The screw that sets the cutting depth of a pipe saw stands on a cross bar that must tilt with it by about 21° between two side plates. With the middle of the machine as zero, the plates' inner faces lie at 102 mm either way, they are 8 mm thick with 14 mm holes, and a rolling disc passes outside them at 112 mm. The screw crosses the bar at 84 mm on one side with a 9.9 mm journal and two thrust washers of 22 mm, whose facing sides are 18.25 mm apart; a pinched blade loads it with up to 4.6 kN along its length, the gearbox passes 18.8 mm from the bar's axis, and 200 bars a year work in wet and mud.

The screw stands close to one plate, which takes 4.6 x 190 / 212 = 4.1 kN. At the screw's hole that bends the bar with 4.1 kN x 22 mm = 91 N m. The section there, 24 mm round with flats 18 mm apart and a 10 mm hole, sees about 180 MPa, which C45 bears.

Bright bar of 24 mm keeps its own surface between the plates and stays 6.8 mm clear of the gearbox. Only the ends are turned, to 13.95 mm pins that pivot in the plates at 38 MPa. They end at 109.8 mm, inside the plate's outer face, so the disc passes freely. The shoulders leave 0.2 mm of play at each plate, so the bar needs no other fastening.

The two flats are milled 24 mm long, just over the washers' 22 mm, and leave them 0.25 mm of play. The bar is zinc plated.

The model, in CadQuery:

```python
"""Trunnion bar."""

import math
import cadquery as cq

PLATE_IN, PLATE_T = 102, 8
PLATE_OUT = PLATE_IN + PLATE_T
RUN = 0.05
TRUNNION_D, TRUNNION_PIN, TRUNNION_FLATS = 24, 14, 18
DEPTH_Y = -84
THRUST_D = 22
DEPTH_PIN_D = 10
CHAMFER = 0.5
CENTRE_D = 4

SHOULDER, END = PLATE_IN - 0.2, PLATE_OUT - 0.2
BAR_R, PIN_R = TRUNNION_D / 2, (TRUNNION_PIN - RUN) / 2

# The half section of one end as (radius, z), with its outer corners chamfered
# and a 60 degree centre in the end.
half = [
    (0, END - CENTRE_D / 2 / math.tan(math.radians(30))),
    (CENTRE_D / 2, END),
    (PIN_R - CHAMFER, END),
    (PIN_R, END - CHAMFER),
    (PIN_R, SHOULDER),
    (BAR_R - CHAMFER, SHOULDER),
    (BAR_R, SHOULDER - CHAMFER),
]

# The profile of a bar that is the same at both ends.
TRUNNION_BAR = half + [(r, -z) for r, z in reversed(half)]
TRUNNION_FLAT_L = THRUST_D + 2

bar = cq.Workplane("XZ").polyline(TRUNNION_BAR).close().revolve(360, (0, 0, 0), (0, 1, 0))

# Two flats square to x.
flats = (
    cq.Workplane("XY", origin=(0, 0, DEPTH_Y))
    .pushPoints([(TRUNNION_FLATS / 2 + 10, 0), (-TRUNNION_FLATS / 2 - 10, 0)])
    .box(20, 60, TRUNNION_FLAT_L)
)

cross_hole = (
    cq.Workplane("YZ", origin=(0, 0, DEPTH_Y))
    .circle(DEPTH_PIN_D / 2)
    .extrude(30, both=True)
)

result = bar.cut(flats).cut(cross_hole)
```
